- Rear end wall of a folding stove's firebox. It stands upright by itself and folds 90° inward. 2,000 a year.
- Datum: d = depth inward from its outer face, h = height above the tray's underside, y from the middle.
- Tray: M3 pivots at d 30, h 34; washers end at y ±109. The tray's end face, at d 1, is the upright stop.
- Legs swing in the plane of the panel's sides, pivots at d 44.5, h 6, ear radius 8.5. When standing, their outer edge runs from d 26.6, h 0 down and outward at 30° to the vertical.
- Side walls: outer faces at y ±108.4, ends at d 16, h 42 to 224; they rest against the panel's sides.
- A catch hooks the wall at h 172, passing 113.4 from the middle.
- Lid: underside at h 224, skirt 0.5 outside a 220 wide box. It must go on if the panel leans out 4 mm.
- Two lid latches, M3, at d 11.5, h 190; the stove may be lifted by its lid, 45 N over four latches.

A 220 mm wide face with a flange down each side covers all of this in one piece of 1 mm titanium grade 2, laser cut and bent on a brake. Every bend has an inside radius of 2 mm, since grade 2 sheet this thin is only rated to bend cold round twice its thickness; round 1 mm it may crack.

The flanges are 25 mm deep, so they lap the side walls by 9 mm and stop them swinging out. Low down they widen to 37 mm to put metal round the pivot. Their lower corners are cut on a slope to clear the legs. The face reaches down to h -8, well below the pivot, and bears on the tray's end. Since the face hangs outboard of the pivot, its own weight keeps it upright.

From h 62 to 185 the flange's edge is folded outward into an open hem. It stiffens the long edge, leaves no raw edge for hands, and brings the rim out to y 115. That is 1.6 mm too far for a catch that passes 113.4, so the catch's designer is asked for a spacer 2 mm longer, with a screw to match. The catch then passes 115.4, just over the rim.

Above h 217 the face turns in by 30°. Its outer face ends 3.6 mm inboard, which with the skirt's 0.5 mm of play lets the lid go on when the panel leans out 4 mm.

The model, in CadQuery:

```python
"""Rear panel, lying on its outer face: x is the brief's y, y is its h and z is its d."""

from math import cos, radians, sin
import cadquery as cq

T, R = 1, 2  # grade 2 this thin is rated to bend cold round twice its thickness
SETBACK = T + R  # from an outer face to where its bend begins
RELIEF = 1
GAP = 0.2
M3_HOLE = 3.2
WIDTH = 220
HEIGHT = 225
PIVOT_IN, PIVOT_H = 30, 34
END_BOTTOM_H, END_TOP_H = -8, HEIGHT - 1.15  # the top edge bears in the cooktop's bend
END_FLANGE, END_CHEEK = 25, 37
LEAD, LEAD_H = 30, 217  # the top edge is turned in, to lead the cooktop's skirt over it
LEAD_L = (HEIGHT - T - LEAD_H - SETBACK * sin(radians(LEAD))) / cos(radians(LEAD))
LEAD_IN = SETBACK - R * cos(radians(LEAD)) + LEAD_L * sin(radians(LEAD))
HEM_H, HEM = (62, 185), 4  # an open hem
LATCH_IN = 11.5
LATCH_H = 190

low, high = HEM_H
y, hem_root, shoulder = WIDTH / 2 - SETBACK, END_FLANGE - SETBACK, LEAD_H - RELIEF
middle = (END_BOTTOM_H + shoulder) / 2

panel = (
    cq.Workplane("XY", origin=(0, END_BOTTOM_H, 0))
    .box(2 * y, LEAD_H - END_BOTTOM_H, T, centered=(True, False, False))
    .cut(cq.Workplane("XY").pushPoints([(y, LEAD_H), (-y, LEAD_H)]).circle(RELIEF).extrude(T))
)

# The lead: a bend, and a leg wider than the bend
lead_bend = (
    cq.Workplane("XZ", origin=(0, LEAD_H, 0))
    .moveTo(0, T / 2)
    .rect(2 * (y - RELIEF), T)
    .revolve(LEAD, (0, SETBACK), (1, SETBACK))
)
lead_plane = cq.Plane(
    origin=(0, LEAD_H + SETBACK * sin(radians(LEAD)), SETBACK * (1 - cos(radians(LEAD)))),
    xDir=(1, 0, 0),
    normal=(0, -sin(radians(LEAD)), cos(radians(LEAD))),
)
lead_leg = cq.Workplane(lead_plane).box(
    2 * (y + R - GAP), LEAD_L, T, centered=(True, False, False)
)

# One end; a corner's radius may follow its z and y
outline = [
    (SETBACK, END_BOTTOM_H), (8, END_BOTTOM_H, 8), (END_FLANGE, 1, 8), (END_CHEEK, 14, 12),
    (END_CHEEK, 50, 12), (END_FLANGE + 1, low - RELIEF), (hem_root - RELIEF, low - RELIEF),
    (hem_root - RELIEF, low), (hem_root, low), (hem_root, high), (hem_root - RELIEF, high),
    (hem_root - RELIEF, END_TOP_H, 2), (LEAD_IN, END_TOP_H, 2), (SETBACK, shoulder),
]
side = (
    cq.Workplane("ZY", origin=(WIDTH / 2, 0, 0))
    .polyline([p[:2] for p in outline])
    .close()
    .pushPoints([(PIVOT_IN, PIVOT_H), (LATCH_IN, LATCH_H)])
    .circle(M3_HOLE / 2)
    .extrude(T)
)
for z, h, *own in outline:
    if own:
        corner = cq.selectors.NearestToPointSelector((WIDTH / 2 - T / 2, h, z))
        side = side.edges(corner).fillet(own[0])

side_bend = (
    cq.Workplane("YZ", origin=(y, 0, 0))
    .moveTo(middle, T / 2)
    .rect(shoulder - END_BOTTOM_H, T)
    .revolve(90, (0, SETBACK), (-1, SETBACK))
)
hem_bend = (
    cq.Workplane("XY", origin=(0, 0, hem_root))
    .moveTo(WIDTH / 2 - T / 2, (low + high) / 2)
    .rect(T, high - low)
    .revolve(180, (WIDTH / 2 + R, 0), (WIDTH / 2 + R, 1))
)
hem_leg = cq.Workplane("XY", origin=(WIDTH / 2 + 2 * R, low, hem_root - HEM)).box(
    T, high - low, HEM, centered=False
)
end = side.union(side_bend).union(hem_bend).union(hem_leg)

result = (
    panel.union(lead_bend)
    .union(lead_leg)
    .union(end)
    .union(end.mirror("YZ"))
)
```
